A simulator cab has a nose that houses the driver's legs and pedals. One bent 2 mm aluminium sheet, 520 mm wide, forms its top and front. Please design the wall that closes each side; the same piece must serve left and right.

Measure y forward from the platform's centre and z above the hall floor. The nose starts at the cab's front skin, y = 80, to which the wall is welded. The bent sheet's outer surface starts there at z = 1,800, falls 23° to y = 640, z = 1,562, and then drops straight down to z = 1,059. The wall is welded along that sheet's side edge. The cab floor is at z = 1,058.

The only load is a stray knee or boot. It is painted and used indoors, and we need 40 a year.

Both neighbours are thin aluminium and get welded to this wall, so it is 2 mm 5052-H32 too. Equal thickness lets the edges melt evenly. It is laser-cut, left flat, and coated after welding. A flat blank without holes has no hand, so one piece fits either side.

It lies against the side edge of the bent sheet, and is not set between its walls. I let it stand about 3 mm proud of that sheet along the top and the front. This step gives the fillet weld a ledge, and hides a small error in the bend.

The blank is therefore 563 mm long, 744 mm high at the cab and 505 mm at the front. The exposed upper front corner has a radius of 6 mm. The lower edge stays 1 mm above floor level.

The model, in FreeCAD:

```python
"""Footwell cheek, drawn flat: x is the brief's y, y is the brief's z, and the thickness runs along z."""

from math import radians, tan

import FreeCAD as App
import Part
from FreeCAD import Vector

FORK_TUBE = (150, 90, 5, 6)
SKIN = 2
FRAME_TOP = 960
PALLET_T = 8
PALLET_Z = FRAME_TOP + FORK_TUBE[1]
FLOOR = PALLET_Z + PALLET_T
CAB_FRONT = 80
FOOTWELL_TOP = 1800
FOOTWELL_DEPTH = 560
FOOTWELL_FALL = 23

FOOTWELL_NOSE = FOOTWELL_TOP - FOOTWELL_DEPTH * tan(radians(FOOTWELL_FALL))

end = CAB_FRONT + FOOTWELL_DEPTH + 3
outline = Part.makePolygon([
    Vector(CAB_FRONT, FLOOR + 1, 0),
    Vector(end, FLOOR + 1, 0),
    Vector(end, FOOTWELL_NOSE + 2, 0),
    Vector(CAB_FRONT, FOOTWELL_TOP + 3, 0),
    Vector(CAB_FRONT, FLOOR + 1, 0),
])
p = Part.Face(outline).extrude(Vector(0, 0, SKIN))

# round the nose corner
nose = Vector(end, FOOTWELL_NOSE + 2, SKIN / 2)
p = p.makeFillet(6, [e for e in p.Edges if e.CenterOfMass.distanceToPoint(nose) < 0.01])

result = p
Part.show(result)
```
